Under the circuit board of a 240 V power supply, live lead ends come within 2.6 mm of an earthed steel floor, and this part insulates floor and side walls from them. The steel channel is 110 mm wide inside, with 1 mm corner radii; the board covers x 12 to 234 from the front panel's outer face and 52.5 mm either side of the centreline, except for a corner left out up to x 68 where y is below 3. Five standoffs, 4.2 mm across, rise from the floor at (124, 47), (17, 9), (72, -33), (193, -48) and (201.5, 21.5). Fans, their bracket and their screws fill the floor up to x 66 on the side where y is below 1.3, a panel flange ends at x 10, and cover flanges hang down the walls to 31.2 mm above the floor. The part must be flame-retardant and need no mould, at 20,000 a year.

A flat film folded into a tray needs only a steel-rule die. I choose flame-retardant polycarbonate, 0.4 mm thick and adhesive-backed, with its walls folded hot.

It runs from x 12 to 234, the board's full length, and leaves 2.2 mm of air under the lead ends. The walls lie against the steel and rise 30 mm, stopping 1.2 mm below the cover's flanges. The folds have an inside radius of 1 mm, so outside they measure 1.4 mm and clear the channel's 1 mm corners.

One corner is cut away up to x 68 and y 3 for the fans, which takes the wall on that side with it as far as x 68.

The standoff holes are 6 mm. That leaves 0.9 mm round each standoff for hand placing, and is an easy size for the die. At (72, -33) a closed hole would leave a strip only 1 mm wide to the cut edge at x 68, too thin for a steel-rule die to cut cleanly. So that hole is a slot 6 mm wide, open to the cut edge.

The part in FreeCAD (millimetres):

```python
"""Liner."""

import FreeCAD as App
import Part
from FreeCAD import Vector

WIDTH = 112
HEIGHT = 41.2
SHEET = 1
BOARD_X = (12, 234)
BOARD_NOTCH = (68, 3)
STANDOFFS = [(124, 47), (17, 9), (72, -33), (193, -48), (201.5, 21.5)]
LINER_T, LINER_H, LINER_HOLE = 0.4, 31, 6
SLOTTED = STANDOFFS[2]  # too near the cut edge for a closed hole


def trough(width, bottom, radius):
    """Block along the board, up to the liner's rim, with its lower long edges rounded."""
    block = Part.makeBox(
        BOARD_X[1] - BOARD_X[0], width, LINER_H - SHEET - bottom, Vector(BOARD_X[0], -width / 2, bottom)
    )
    edges = [
        edge for edge in block.Edges
        if edge.BoundBox.XLength > 1 and edge.BoundBox.ZMax < bottom + radius
    ]
    return block.makeFillet(radius, edges)


inside = WIDTH - 2 * SHEET
notch = Part.makeBox(BOARD_NOTCH[0], WIDTH + BOARD_NOTCH[1], HEIGHT, Vector(0, -WIDTH, 0))
round_holes = [place for place in STANDOFFS if place != SLOTTED]
holes = [Part.makeCylinder(LINER_HOLE / 2, LINER_T, Vector(x, y, 0)) for x, y in round_holes]

# Open slot, from the cut edge to round the standoff
x, y = SLOTTED
r = LINER_HOLE / 2
start, end = Vector(BOARD_NOTCH[0], y - r, 0), Vector(BOARD_NOTCH[0], y + r, 0)
lower, upper = Vector(x, y - r, 0), Vector(x, y + r, 0)
outline = Part.Wire([
    Part.LineSegment(start, lower).toShape(),
    Part.Arc(lower, Vector(x + r, y, 0), upper).toShape(),
    Part.LineSegment(upper, end).toShape(),
    Part.LineSegment(end, start).toShape(),
])
slot = Part.Face(outline).extrude(Vector(0, 0, LINER_T))

liner = (
    trough(inside, 0, SHEET + LINER_T)
    .cut(trough(inside - 2 * LINER_T, LINER_T, SHEET))
    .cut(notch)
    .cut(holes)
    .cut(slot)
    .removeSplitter()
)

result = liner
Part.show(result)
```
